- Closes the underside of a robot's cast base, so that chips and oil mist stay away from the cables inside (IP54).
- Datum: the floor, z = 0. The base's sealing face looks down at z = 9 mm.
- That face lies in a round recess of 452 mm, about an opening of 410 mm.
- It has twelve M5 threads on a 430 mm circle, the first at 15°.
- A rubber gasket, 1.2 mm thick when squeezed, lies between.
- Nothing may touch the floor, screw heads included.
- No load but its own weight and the gasket's pressure. It comes off for work on the harness.
- 300 a year.

This is a lid that nobody sees, so it should be one flat piece without bends or ribs. I laser-cut it from 3 mm DC01 sheet and powder-coat it against coolant.

The diameter is 450 mm, which leaves 1 mm all round in the recess and a 20 mm sealing band outside the opening. Twelve 5.5 mm holes match the threads. They stand 430π / 12 = 113 mm apart, and 3 mm of steel carries the squeeze between them.

Height settles the rest. From the face at 9 mm I take 1.2 for the gasket and 3 for the plate, so the underside lies 4.8 mm above the floor. A button head of 2.75 mm still clears it by 2 mm; a 5 mm cap head would touch.

CAD program (CadQuery, mm):

```python
"""Floor plate. It is drawn upside down: z = 0 is the side against the gasket, 7.8 mm above the floor, and z points down to the floor."""

import cadquery as cq

SHEET = 3
FLOOR_PLATE_D = 450
FLOOR_PLATE_BOLT_R = 215
SCREW = {5: (8.5, 4, 0.8, 5.5, 10)}

result = (
    cq.Workplane("XY")
    .circle(FLOOR_PLATE_D / 2)
    .extrude(SHEET)
    .polarArray(FLOOR_PLATE_BOLT_R, 15, 360, 12)
    .circle(SCREW[5][3] / 2)
    .cutThruAll()
)
```
